Front shell for a humanoid's left shin. Datum: the knee axis; x outward, y back, z up.

The metal frame has M3 threads facing sideways at (8, −17, −116), (−29, −17, −116) and (±21.5, −17.5, −200). Its front is rounded: radius 31.5 about y 0, z −78, and again about y −9, z −156.

Two 56 mm drives lie across it on those centres. The upper reaches x = −46; the lower reaches x = 25. Each turns a 40 mm crank: the upper's at x 9 to 15, pointing back, with a rod down to the heel at x = 23; the lower's at x −30 to −36, pointing back, with a rod at x = −44.

The rear shell meets yours at y = −2 and is tied to it at x −28.5, z −46. Your shell also covers the outer side and carries two rubber pads, 34 × 166 × 2 in front and 56 across on the upper crank's axis.

In a fall each shin takes about 0.9 kN from the front. 40 a year.

A fall decides the inside of this shell. A 2.2 mm PA12 wall alone would pass 0.9 kN to its screws. So two ribs, 2.5 mm thick and 90 mm long, stand behind the front pad and follow the frame's two rounded fronts with 0.05 mm to spare, over about 65 mm each. Over 325 mm² the blow is about 3 MPa, and it goes into metal.

At forty a year I print it in nylon powder, which also allows the bulge over the upper drive. It is then filled, sanded and painted. Such a print strays by about 0.3 mm, so the ribs' 0.05 mm holds only in the drawing, and the M3 screws have just 0.2 mm of play each way. Before painting I therefore try each shell on a frame, scrape ribs that hold it off its threads, and bed their edges in epoxy filler against the waxed metal.

Four bosses take M3 screws from the sides. At the top one tapping screw ties it to the rear shell, and a round socket there takes that shell's spigot and lines up the seam. The side over the lower crank is cut away, and behind the upper crank the shell is open for crank and rod. A round cap closes over that crank's hub and carries the small pad. The front pad lies in a recess 2 mm deep, flush with the surface.

CAD program (CadQuery, mm):

```python
"""Left shin front."""

import math
import cadquery as cq

X, Y = cq.Vector(1, 0, 0), cq.Vector(0, 1, 0)
CLEARANCE, SOCKET_HEAD = 3.4, 5.5  # of an M3 screw, ISO 4762
TAPPING_LENGTH = 9.5
TAPPING_PILOT = 1.7
TAPPING_FLOOR = 3
TIE_BOSS, TIE_SPIGOT = 7.6, (4.6, 1.5)
BOND = 0.05
PRINT_PLAY = 0.4
MOTOR_OD, MOTOR_LENGTH = 56, 49
MOTOR_RING = 5  # thickness of the bracket round the output
WALL, THIN_WALL = 2.5, 2.2
CLEVIS_OUT = 11
UPPER_ANKLE_MOTOR, LOWER_ANKLE_MOTOR = (3, 0, -78), (-24, -9, -156)
FORK_OUT = 21.5
SHIN_ROWS = [(42, -34, 34, -25, 36, 3.5), (58, -35, 35, -35, 38, 3.5), (78, -36, 36, -38, 40, 3.5), (156, -36.5, 36.5, -32, 47, 3.9),
             (186, -35, 35, -28, 45, 3.8), (222, -27, 27, -20, 24, 4.5)]
SHIN_PAD, SHIN_PAD_Z, SHIN_PAD_Y = (34, 166), -114, -50
SHIN_CAP_X, SHIN_CAP_D = 38, 60
SHIN_POSTS = [(1, -17, -116), (-1, -17, -116)]
FORK_POSTS = [(1, -17.5, -200), (-1, -17.5, -200)]
SHIN_TIE, SHIN_RIBS = (-28.5, -46), (-12, 4)
PAD_T = 2
POST_FLOOR, REACH = 3, 90
SHIN_IN, SHIN_OUT = LOWER_ANKLE_MOTOR[0] - MOTOR_RING, UPPER_ANKLE_MOTOR[0] + MOTOR_RING
SHIN_SEAM = -2


def belt(work, *wheels):
    """The outline that runs anticlockwise round circles (x, y, r); a negative r is a hollow."""
    normals = [math.atan2(b[1] - a[1], b[0] - a[0]) - math.acos((a[2] - b[2]) / math.dist(a[:2], b[:2])) for a, b in zip(wheels, wheels[1:] + wheels[:1])]

    def touch(wheel, angle):
        return wheel[0] + wheel[2] * math.cos(angle), wheel[1] + wheel[2] * math.sin(angle)

    work = work.moveTo(*touch(wheels[0], normals[-1]))
    for k, wheel in enumerate(wheels):
        before, after = normals[k - 1], normals[k]
        sign = math.copysign(1, wheel[2])
        turn = sign * ((sign * (after - before)) % (2 * math.pi))
        if k:
            work = work.lineTo(*touch(wheel, before))
        work = work.threePointArc(touch(wheel, before + turn / 2), touch(wheel, after))
    return work.close()


def across_x(x):
    """A work plane across "x", on which a point is (y, z)."""
    return cq.Workplane("YZ", origin=(x, 0, 0))


def block(x0, x1, y0, y1, z0, z1):
    return cq.Workplane("XY", origin=(x0, y0, z0)).box(x1 - x0, y1 - y0, z1 - z0, centered=False)


def peg(d, spot, out, start, end):
    """A cylinder at the spot, from start to end along out."""
    return cq.Solid.makeCylinder(d / 2, end - start, cq.Vector(*spot) + out * start, out)


def section(x, y0, y1, z0, z1, n):
    """A superellipse across the limb: n is 2 for an ellipse and 6 for a rounded box.
    Here x runs down the limb, y to its side and z to its front."""
    y, half, mid, edges = (y0 + y1) / 2, (y1 - y0) / 2, (z0 + z1) / 2, []
    for high in (z1 - mid, z0 - mid):
        turns = [k * math.pi / 400 for k in range(401)]
        rise = [abs(math.sin(t)) ** (2 / n) if 0 < k < 400 else 0 for k, t in enumerate(turns)]
        fine = [cq.Vector(y + half * math.copysign(abs(math.cos(t)) ** (2 / n), math.cos(t)), -(mid + high * r), -x) for t, r in zip(turns, rise)]
        run = [0]
        for a, b in zip(fine, fine[1:]):
            run.append(run[-1] + (b - a).Length)
        points = [fine[0]]
        for k in range(1, 12):
            s = run[-1] * k / 12
            i = sum(1 for length in run if length <= s) - 1
            points.append(fine[i] + (fine[i + 1] - fine[i]) * ((s - run[i]) / (run[i + 1] - run[i])))
        points.append(fine[-1])
        ways = [cq.Vector(0, -way * high, 0).normalized() * (run[-1] / 12) for way in (1, -1)]
        edges.append(cq.Edge.makeSpline(points, tangents=ways, parameters=list(range(13)), scale=False))
    return cq.Wire.assembleEdges(edges)


def even(rows):
    """Rows at even steps, on curves that pass through the given ones without overshoot."""
    steps = [math.hypot(b[0] - a[0], max(abs(v - u) for u, v in zip(a[1:5], b[1:5]))) for a, b in zip(rows, rows[1:])]
    rates = [[(v - u) / h for u, v in zip(a, b)] for a, b, h in zip(rows, rows[1:], steps)]
    slopes = [rates[0], *([2 * p * q / (p + q) if p * q > 0 else 0 for p, q in zip(a, b)] for a, b in zip(rates, rates[1:])), rates[-1]]
    out, count = [], max(round(sum(steps) / 15), 26)
    for i in range(count):
        s, k = i * sum(steps) / (count - 1), 0
        while k < len(steps) - 1 and s > steps[k]:
            s, k = s - steps[k], k + 1
        t, h = s / steps[k], steps[k]
        out.append([(1 + 2 * t) * (1 - t) ** 2 * a + t * (1 - t) ** 2 * h * p + t * t * (3 - 2 * t) * b + t * t * (t - 1) * h * q
                    for a, b, p, q in zip(rows[k], rows[k + 1], slopes[k], slopes[k + 1])])
    return out


def limb(rows, wall=0):
    """A smooth body down through rows. With a wall: the room inside, which runs out of the open ends."""
    if wall:
        near = [(rows[max(k - 1, 0)], rows[min(k + 1, len(rows) - 1)]) for k in range(len(rows))]
        rows = [(r[0], *(r[i] + wall * math.hypot(1, (b[i] - a[i]) / (b[0] - a[0])) * (1 if i % 2 else -1) for i in range(1, 5)), r[5]) for r, (a, b) in zip(rows, near)]
        rows[0] = (rows[0][0] - 1, *rows[0][1:])
        rows[-1] = (rows[-1][0] + 1, *rows[-1][1:])
    return cq.Solid.makeLoft([section(*row) for row in even(rows)])


def shin_posts():
    """A post is a point on the frame and the way out."""
    posts = [((SHIN_OUT if way > 0 else SHIN_IN, y, z), X * way) for way, y, z in SHIN_POSTS]
    return posts + [((way * FORK_OUT, y, z), X * way) for way, y, z in FORK_POSTS]


def shin_cups(work, grow=0):
    cup, hollow = MOTOR_OD / 2 + 3.5 + grow, -11 + grow
    return belt(work, (*UPPER_ANKLE_MOTOR[1:], cup), (-36, -113.5, hollow), (*LOWER_ANKLE_MOTOR[1:], cup), (27, -120.5, hollow))


def shin_body(wall=0):
    motor = UPPER_ANKLE_MOTOR[1:]
    pad_y = SHIN_PAD_Y + wall + (PAD_T if wall else 0)
    grow = 5 - wall
    pad = (
        cq.Workplane("XZ", origin=(0, -29, 0))
        .center(0, -109)
        .slot2D(186 - 2 * wall, 64 - 2 * wall, 90)
        .workplane(offset=-29 - pad_y)
        .center(0, SHIN_PAD_Z + 109)
        .slot2D(SHIN_PAD[1] + 2 * grow, SHIN_PAD[0] + 2 * grow, 90)
        .loft()
    )
    end = UPPER_ANKLE_MOTOR[0] - MOTOR_LENGTH - 2.8 + wall
    cushion = belt(across_x(-10), (*motor, 34 - wall), (-4, -116, 20 - wall)).workplane(offset=end + 10)
    cushion = (
        belt(cushion, (*motor, 31 - wall), (-3, -106, 13 - wall))
        .loft(ruled=True, clean=False)
        .faces("<X")
        .edges()
        .fillet(3.5 - wall)
    )
    cap = across_x(0).center(*motor).circle(SHIN_CAP_D / 2 - wall).extrude(SHIN_CAP_X - wall)
    return cq.Workplane(obj=limb(SHIN_ROWS, wall)).union(pad).union(cushion).union(cap)


def shin_ribs():
    """Behind the pad, and seated on the frame: they take a fall on the shins, not the screws.."""
    cups = shin_cups(across_x(SHIN_IN), BOND).extrude(SHIN_OUT - SHIN_IN)
    return [block(x - WALL / 2, x + WALL / 2, SHIN_PAD_Y, -28, LOWER_ANKLE_MOTOR[2] - 4, UPPER_ANKLE_MOTOR[2] + 8).cut(cups) for x in SHIN_RIBS]


tie = (SHIN_TIE[0], SHIN_SEAM, SHIN_TIE[1])

# Taken out of the cover's room, these stand as bosses and ribs
room = shin_body(THIN_WALL)
for spot, out in shin_posts():
    room = room.cut(peg(SOCKET_HEAD + 3.6, spot, out, 0, REACH))
room = room.cut(peg(TIE_BOSS, tie, Y, -REACH, REACH))
for rib in shin_ribs():
    room = room.cut(rib)

cover = shin_body().cut(room)
cover = cover.cut(block(-CLEVIS_OUT - 2, CLEVIS_OUT + 2, -34, 0, -50, 10))
cover = cover.cut(
    cq.Workplane("XZ", origin=(0, SHIN_PAD_Y + PAD_T, SHIN_PAD_Z))
    .slot2D(SHIN_PAD[1] + 0.6, SHIN_PAD[0] + 0.6, 90)
    .extrude(PAD_T + 1)
)

# for the inner crank
cover = cover.cut(belt(across_x(-50), (*LOWER_ANKLE_MOTOR[1:], 19), (28, -190, 14), (28, -124, 6)).extrude(SHIN_IN + 50))

# for the outer crank and rod
cover = cover.cut(block(SHIN_OUT, SHIN_CAP_X - THIN_WALL, 10, 60, -240, -30).edges("|Y").fillet(4))
cover = cover.cut(block(SHIN_OUT, 50, 10, 60, -240, -108).edges("|Y").fillet(4))

# up to the rim of the cap
cover = cover.cut(
    block(SHIN_OUT, 50, 10, 60, -112, UPPER_ANKLE_MOTOR[2])
    .cut(peg(SHIN_CAP_D, (0, *UPPER_ANKLE_MOTOR[1:]), X, 0, 60))
)
cover = cover.cut(block(SHIN_OUT, 50, SHIN_SEAM, 60, -240, -192).edges("|Y").fillet(4))

for spot, out in shin_posts():
    cover = cover.cut(peg(CLEARANCE, spot, out, 0, REACH))
    cover = cover.cut(peg(SOCKET_HEAD + 0.6, spot, out, POST_FLOOR, REACH))

# The front half ends at the seam
cover = cover.cut(block(-60, SHIN_OUT + 5, SHIN_SEAM, 60, -240, 0))

# For a tapping screw that draws the back half onto this one, and a socket for the spigot that locates it
cover = cover.cut(peg(TAPPING_PILOT, tie, Y, -(TAPPING_LENGTH - TAPPING_FLOOR + 1), 0))
cover = cover.cut(peg(TIE_SPIGOT[0] + PRINT_PLAY, tie, Y, -(TIE_SPIGOT[1] + 0.3), 0))

result = cover
```
